- Leads the cables through the middle of a robot joint, keeps them off the spinning motor shaft, and turns an encoder ring with the joint's output.
- Datum: floor of the output plate's outer recess, 17.5 mm inside its rim, z = 0, z into the joint.
- Output plate: hole Ø20.04, z = 0 to 5.5. Below z = 0 there is free space.
- Motor shaft: bore Ø24 from z = 6 to 98, up to 3,030 rpm.
- Ball bearing 20 × 27 × 4 in the fixed circuit board, z = 98.9 to 102.9.
- Encoder ring: bore Ø20.04, z = 104.6 to 106.7; it must run true.
- Next fixed part above: z = 111.
- Cables inside: two of 2.4 mm, one of 3.4 and one of 3 mm; they twist by up to 270° each way.
- Load: bearing drag and cable friction only.
- Quantity: 3,000 a year.

Hole, bearing and encoder ring all ask for about Ø20, so the tube has one outside diameter, 19.98 mm, from flange to tip. Bearing and ring slide on from the top, and the same diameter leaves 2 mm to the spinning shaft all round. The ring has 0.03 mm of play a side, so it can be bonded that far off centre, which one reader would see as an error of about 0.09°. The joint has two readers opposite each other, which cancel it.

The bore is 17 mm. The wall is then 1.5 mm, and the four cables have room to twist. Both ends of the bore are rounded by 1 mm, because the cables rub there each time the joint turns.

At the bottom a flange of Ø24, 1.5 mm thick, stops on the output plate and sets the height. The tube is bonded in the plate with 0.03 mm of adhesive a side, which is enough for drag alone. The upper end stands 0.4 mm above the encoder ring.

I turn it from stainless 304: it needs no coating that would change the bearing's fit, and flange, seat and rounded ends come from the same lathe.

The part in build123d (millimetres):

```python
"""Large centre tube. The brief's datum lies at z = -61.5 here; z runs the same way."""

from collections import namedtuple
from build123d import *

RATIO, EFFICIENCY = 100, 0.8  # of the reducers; with the rigid ring as output, the motor turns RATIO + 1 times
TIGHT = 0.01  # a side, off the tube, so that the bearing slides on
RUNNING_GAP = 0.6
FRONT_BEARING_WIDE = 4
REAR_BEARING_WIDE = 7
SEAL_WIDE = 4
BOARD_THICK = 1.6
READER = (4, 8, 2)
LOW_SPACER = 12
MID_SPACER = 10
ENCODER_GAP, ENCODER_RING_THICK = 0.5, 2.1
DISC_THICK = 1.2
LINING_THICK = 1
RATCHET_THICK = 2
TOOTH_HIGH = 5.5
WAVE_FITTED = 8
CATCH_CLEAR = 0.5
BUSH_LENGTH = 10
BUSH_FLANGE = 0.8
SOLENOID_LIFT = 6.5
PLUNGER_OFFSET = 1.5
Plug = namedtuple("Plug", "size nose rows ways pitch pad hole pegs", defaults=(None,))
LARGE_MOTOR_PLUG = Plug((21.5, 15.5, 5.2), (7, 11.9), [-20], 3, 3.5, 3, 1.9, (-10, 6.5, 1))  # Amass MR30PW-M with MR30-F


class Size:
    """One size of joint. Its frame: z along the joint toward the cap, 0 on the neck's axis, the neck along +x."""

    def __init__(self, **sizes):
        vars(self).update(sizes)
        self.band_low = self.band_at - self.band_wide / 2  # from a seam
        self.band_top = -self.out + self.band_low + self.band_wide
        self.mouth = self.band_top + RUNNING_GAP  # the housing's end
        self.floor = -self.out + self.spigot + 0.5  # of the output plate's cup
        self.gear_z = self.floor + self.web  # the reducer's output face
        self.brim_z = self.gear_z + self.gear_length
        self.seat_z = self.brim_z + self.cover_thick  # the shoulder that the reducer is screwed to
        self.stack_z = self.seat_z + self.coil + 0.7  # the stator's iron begins
        self.deck_under = self.stack_z + self.stack + self.coil + 0.8
        self.deck_z = self.deck_under + BUSH_LENGTH  # the bosses on the deck are faced to this height
        self.deck_bore = self.clutch_r + 1
        self.catch_r = self.root_r + TOOTH_HIGH + 0.5
        self.catch_z = self.deck_z + BUSH_FLANGE  # the top of the catch pin, released
        self.ratchet_z = self.catch_z + CATCH_CLEAR
        self.clutch_z = self.ratchet_z - LINING_THICK - 2 * DISC_THICK - WAVE_FITTED
        self.clip_z = self.ratchet_z + RATCHET_THICK + LINING_THICK + DISC_THICK
        self.solenoid_x, self.solenoid_z = -self.catch_r - PLUNGER_OFFSET, self.catch_z + SOLENOID_LIFT
        self.control_z = self.deck_z + LOW_SPACER
        self.drive_z = self.control_z + BOARD_THICK + MID_SPACER
        self.post_z = self.deck_z + self.post  # the cap's pockets rest here
        self.motor_ring_z = self.control_z - READER[2] - ENCODER_GAP - ENCODER_RING_THICK
        self.output_ring_z = self.control_z + BOARD_THICK + READER[2] + ENCODER_GAP
        self.tube_top = self.output_ring_z + ENCODER_RING_THICK + 0.4
        self.front_bearing_z = self.gear_z + self.pilot - FRONT_BEARING_WIDE
        self.cam_z = self.gear_z + self.pilot + 0.5
        self.seal_z = self.seat_z - 1 - SEAL_WIDE
        self.shaft_ring_z = self.seal_z - 0.5 - self.clip
        self.rear_bearing_z = self.shaft_ring_z - REAR_BEARING_WIDE
        self.gap_seal_z = self.gear_z + self.race_low - self.screw - self.gap_seal  # it stops on the heads of the reducer's screws
        self.dowel_r = (self.spigot_r + self.spigot_bore) / 2
        self.rated = round(self.torque * (RATIO + 1) * EFFICIENCY)  # what the motor gives without pause, at the joint


LARGE = Size(
    name="Large", r=58.5, belly=60.6, crown_r=58.8, crown_z=70, crown_flat=50, boss_r=46, top=78, out=79, neck=67, cap_wall=3,
    trim_low=(1, 32, 60.5), trim_high=(20, 43, 62.5), posts=(45, 135, -135, -45), post_r=51,
    band_wide=8, band_at=12.5,  # to hide the M4 heads
    spigot=17, spigot_r=51, spigot_bore=43.5, screws=12, screw=4, sink=7.7, rim_screw=12, web=6, pilot=4, wall=4,
    gear_r=55, gear_length=34, spline_r=42.5, spline_bore=32, spline_high=14, race_low=12.5, gap_seal=7, brim=3.3, cam_wide=9,  # size 25
    fixed_r=51, fixed_screw=35, output_r=38.5, output_screw=30, cover_thick=4, o_rings=(66, 92),
    stator_r=44, stator_bore=26, stack=22, coil=5.5, sleeve_r=48.5, trench_z=-6, deck_thick=4, lead_d=4, lead_notch=15,
    shaft_r=15, shaft_bore=12, front_r=18.5, rear_r=21, seal_r=18.5, tube_r=10, tube_bore=8.5, tube_bearing=6704, tube_bearing_r=13.5, encoder_r=19.5, clip=1.5,
    root_r=20, clutch_r=18.5, waves=4, wave_wide=3.2, wave_thick=0.55, preload=240,
    board_r=54.5, spacers=(0, 110, -115), post=40, drop_x=52, motor_plug=LARGE_MOTOR_PLUG, motor_plug_turn=0, torque=1.7, peak=157, speed=180,
)


def outline(*corners):
    """A face through corners (x, y). A third number rounds that corner, or chamfers it if it is negative."""
    with BuildSketch() as sketch:
        Polygon(*[corner[:2] for corner in corners], align=None)
        for x, y, *edge in corners:
            if edge:
                corner = sketch.vertices().sort_by_distance((x, y))[0]
                fillet(corner, edge[0]) if edge[0] > 0 else chamfer(corner, -edge[0])
    return sketch.face()


def section(*corners):
    """Half a section through corners (r, z), to be revolved about z."""
    return Plane.XZ * outline(*corners)


def drill(kinds):
    """Cuts holes into the part that is being built."""
    for holes in kinds:
        steps = [(holes.d / 2, -holes.depth)]
        if holes.tap:
            steps = [(holes.tap / 2, -holes.thread)] + steps * (holes.depth > holes.thread)
        if holes.spot:
            steps = [(holes.spot[0] / 2, -holes.spot[1])] + steps
        corners = [(0, 1), (steps[0][0], 1)]
        if holes.sink:
            corners = [(0, 0.5), (holes.sink / 2 + 0.5, 0.5), (steps[0][0], steps[0][0] - holes.sink / 2)]
        for (r, z), (next_r, _) in zip(steps, steps[1:] + [(0, 0)]):
            corners += [(r, z), (next_r, z)]
        cutter = Solid.revolve(section(*corners), 360, Axis.Z).rotate(Axis.Z, 25)
        add([mouth * cutter for mouth in holes.places], mode=Mode.SUBTRACT)


def turned(*corners, holes=()):
    """A part that is one revolved section, with its holes."""
    with BuildPart() as part:
        revolve(section(*corners), Axis.Z)
        drill(holes)
    return part.part


def centre_tube_profile(j):
    low, r = j.floor - 1.5, j.tube_r - TIGHT
    return [(j.tube_bore, low, 1), (j.tube_r + 2, low, -0.3), (j.tube_r + 2, j.floor), (r, j.floor), (r, j.tube_top, -0.3), (j.tube_bore, j.tube_top, 1)]


j = LARGE

result = turned(*centre_tube_profile(j))
```
